A drone's battery current, 208 A in hover at 66.6 V, is shared out by two copper bars that will be potted in soft resin. This part holds bars and resin on a 2 mm metal tray. Datum: the tray's top, midway between the bars; x along them.

- The bars are 156 × 14 × 5, with middle lines at y = ±12 and undersides at z = 12. Each is held by a 2.9 × 13 tapping screw at x = ±72.
- The battery's straps drop in from above, the nearest face at y = -28.5.
- Resin is poured to z = 26.
- The tray has screw holes at x = ±47, y = 0, for the same screws from below.
- A frame beam stands at y = -31.5, and a circuit board starts at y = 25.
- No screw may bridge a bar and the tray.
- It must not feed a flame. 400 a year.

What is wanted is an insulating tub that doesn't leak resin and has posts at exact heights. I mould it in flame-retardant PC-ABS with 2 mm walls.

It is 163.5 × 53.5 mm at its foot and 28 mm high, so the rim stands 2 mm over the resin. Its middle sits 4 mm toward the beam, because the straps come down on that side. The walls open upward by 0.6 degrees to release from the mould, and still clear beam and board.

Four posts carry the bars at z = 12. Their screw holes are 9.5 mm deep and end 2.5 mm above the tray. Two more posts stand between the bars for the tray's screws. Those holes open only below, are 12.5 mm deep, and have 2 mm of plastic over them. Each screw thus ends blind, and none can join copper to tray. Beside the bars these two posts are 6.3 mm thick, which leaves about 1.9 mm to each bar.

The model, in FreeCAD:

```python
"""Bus box. All its screws end blind in plastic, so that none leads from a bar to the tray.
z = 0 is the tray's top; the middle between the bars, the brief's y = 0, is at y = 359 here."""

import math

import FreeCAD as App
import Part
from FreeCAD import Vector


def both(points):
    """Points of a plan, and their mirror images in x."""
    return [(s * x, y) for x, y in points for s in (1, -1)]


BUS_Y = (347, 371)
BUS_LIFT = 12
BUS_POSTS = (-72, 72)
BOX_Y = 355
BOX_SIZE = (163.5, 53.5, 28)
BOX_WALL = 2
BOX_SCREWS = both([(47, sum(BUS_Y) / 2)])
Z = Vector(0, 0, 1)


def cone(at, way, d, length, d_end):
    """A tapered round boss or bore from a point along a way."""
    return Part.makeCone(d / 2, d_end / 2, length, Vector(*at), way)


BOX_POSTS = [(x, y) for x in BUS_POSTS for y in BUS_Y]


def box_outline(inset, z):
    """The box's rounded outline at height z, moved in by inset."""
    r = 4 - inset
    dx, dy = BOX_SIZE[0] / 2 - 4, BOX_SIZE[1] / 2 - 4
    corners = [(dx, dy), (-dx, dy), (-dx, -dy), (dx, -dy)]
    arcs = [Part.makeCircle(r, Vector(x, BOX_Y + y, z), Z, 90 * i, 90 * (i + 1))
            for i, (x, y) in enumerate(corners)]
    edges = []
    for i, arc in enumerate(arcs):
        start = arc.valueAt(arc.LastParameter)
        following = arcs[(i + 1) % 4]
        end = following.valueAt(following.FirstParameter)
        edges += [arc, Part.makeLine(start, end)]
    return Part.Wire(edges)


def box_form(inset, top=BOX_SIZE[2]):
    """z = 0 is the box's underside; with inset, the room inside."""
    flare = (top - inset) * math.tan(math.radians(0.6))
    return Part.makeLoft([box_outline(inset, inset), box_outline(inset - flare, top)], True, True)


pads = []
bores = []
for x, y in BOX_POSTS:
    pads.append(cone((x, y, BOX_WALL), Z, 6.6, BUS_LIFT - BOX_WALL, 6.2))
    bores.append(cone((x, y, BUS_LIFT), -Z, 2.35, 9.5, 2.15))
for x, y in BOX_SCREWS:
    pads.append(cone((x, y, BOX_WALL), Z, 6.6, 12.5, 6.2))
    bores.append(cone((x, y, 0), Z, 2.35, 12.5, 2.1))

box = box_form(0).cut(box_form(BOX_WALL))
box = box.multiFuse(pads).removeSplitter()
box = box.cut(bores)

result = box
Part.show(result)
```
